This is the rear half of a flat phone clamp. It shuts in the sliding jaws and turns on a friction joint. Datum: the joint's axis and the seam with the front half; x runs along the phone.

- Seam outline, corners R7: (-26.5, ±33), (26, ±33), (35, ±14.5), (53, ±14.5).
- Front half: five 4.2 mm bosses at (±22.1, ±21) and (47.5, 0), standing 0.8 mm past the seam. Screws 2 x 6 mm, from behind, heads sunk.
- Two jaws slide along y, with legs at x = 6 to 13.5 and x = -6 to -13.5, and a third, 20 mm wide, along +x, their backs 0.2 mm in front of the seam. Springs run along y at x = ±17.3. Keep them all in.
- A gear between the two jaws turns on the joint's axis. Its hub stands 0.3 mm behind the seam.
- Joint: a 26 mm disc bears on the rear face 6.6 mm behind the seam. Its 10 mm spigot comes through. Inside, a 16 mm shim, wave washer, washer and screw take 4.4 mm and press with 30 N.
- A phone's end may be pushed with 10 N, 91 mm from the axis.
- 60,000 a year.

The cover has to be a bearing face outside and a set of rails inside, so it is a shallow tray moulded in PC-ABS. It is 6.6 mm deep, with a back and walls 1.5 mm thick.

Ribs 1.2 mm thick rise from the back to the seam. Those along y run behind the jaws' legs and the springs, and those along x carry the third jaw. They leave the jaws 0.2 mm of play, and they also stiffen the back where the disc presses, with up to 10 x 91/13 = 70 N at its rim when a phone's end is pushed. Between them the middle stays open for the 16 mm washers.

The spigot's hole is 10.2 mm, with a lead-in. The back is 1.5 mm thick there, so the inner stack fits before the seam: it ends 0.7 mm behind it, 0.4 mm clear of the gear's hub.

Each screw has a tube with a 4.3 mm recess down to 2.3 mm behind the seam. At its mouth a 4.5 mm socket, 0.8 mm deep, takes the front half's boss and locates the two halves. The 6 mm screws then reach 3.7 mm past the seam.

The part in CadQuery (millimetres):

```python
"""Clamp cover."""

import math
import cadquery as cq

RIB_DRAFT = 0.6
SHUT_OFF = 3  # draft of the tray's walls, outside and inside
RIB = 1.2
CLEAR = 2.3
BOSS = 4.2
HEAD_ROOM = 4.3
FIT = 0.15  # play a side where one moulding locates another
SPIGOT_D = 10
BODY = [(-26.5, 33), (26, 33), (35, 14.5), (53, 14.5)]  # half the outline
BODY_R = 7
BODY_WALL = 1.5
COVER_H = 6.6
COVER_FLOOR = 5.1
BODY_SCREWS, BODY_SCREW_SEAT = [*[(x, y) for x in (-22.1, 22.1) for y in (-21, 21)], (47.5, 0)], -2.3
SPRING_X = 17.3


def tan(degrees):
    return math.tan(math.radians(degrees))


def posts(spots, d, root, tip, draft=RIB_DRAFT):
    """Round bosses, d across at the tip."""
    high = tip - root
    post = cq.Solid.makeCone(d / 2 + high * tan(draft), d / 2, high)
    return (
        cq.Workplane("XY", origin=(0, 0, root))
        .pushPoints(spots)
        .eachpoint(lambda loc: post.moved(loc), True)
    )


def body_outline(inset=0):
    points = [*BODY, *[(x, -y) for x, y in BODY[::-1]]]
    wire = cq.Wire.makePolygon([cq.Vector(x, y, 0) for x, y in points], close=True)
    shape = cq.Workplane("XY").newObject([wire.fillet2D(BODY_R, wire.Vertices())]).toPending()
    return shape.offset2D(-inset) if inset else shape


end = BODY[0][1]
left, right = BODY[0][0] + 1, BODY[-1][0] - 1.2
floor = cq.Workplane("XY", origin=(0, 0, -COVER_FLOOR))

cover = body_outline().extrude(-COVER_H, taper=SHUT_OFF).faces("<Z").edges().fillet(1.5)
cover = cover.cut(body_outline(BODY_WALL).extrude(-COVER_FLOOR, taper=SHUT_OFF))

# keep jaws and springs in
cover = cover.union(
    floor.pushPoints([(x, 0) for x in (-SPRING_X, -9, 9, SPRING_X)])
    .rect(RIB, 2 * (end - 1))
    .extrude(COVER_FLOOR, taper=RIB_DRAFT)
)
# carry the end jaw, and frame the roll joint
cover = cover.union(
    floor.pushPoints([((left + right) / 2, y) for y in (-9, 9)])
    .rect(right - left, RIB)
    .extrude(COVER_FLOOR, taper=RIB_DRAFT)
)

cover = cover.union(posts(BODY_SCREWS, HEAD_ROOM + 2.6, -COVER_FLOOR, 0))
cover = cover.cut(posts(BODY_SCREWS, HEAD_ROOM, -COVER_H, BODY_SCREW_SEAT))
cover = (
    cover.copyWorkplane(cq.Workplane("XY"))
    .pushPoints(BODY_SCREWS)
    .cboreHole(CLEAR, BOSS + 2 * FIT, 0.8, depth=-BODY_SCREW_SEAT)
)

cover = cover.cut(floor.circle((SPIGOT_D + 0.2) / 2).extrude(COVER_FLOOR - COVER_H))
cover = cover.edges(
    cq.selectors.BoxSelector((-6, -6, -COVER_H - 0.1), (6, 6, -COVER_H + 0.1), boundingbox=True)
).chamfer(0.3)

result = cover
```
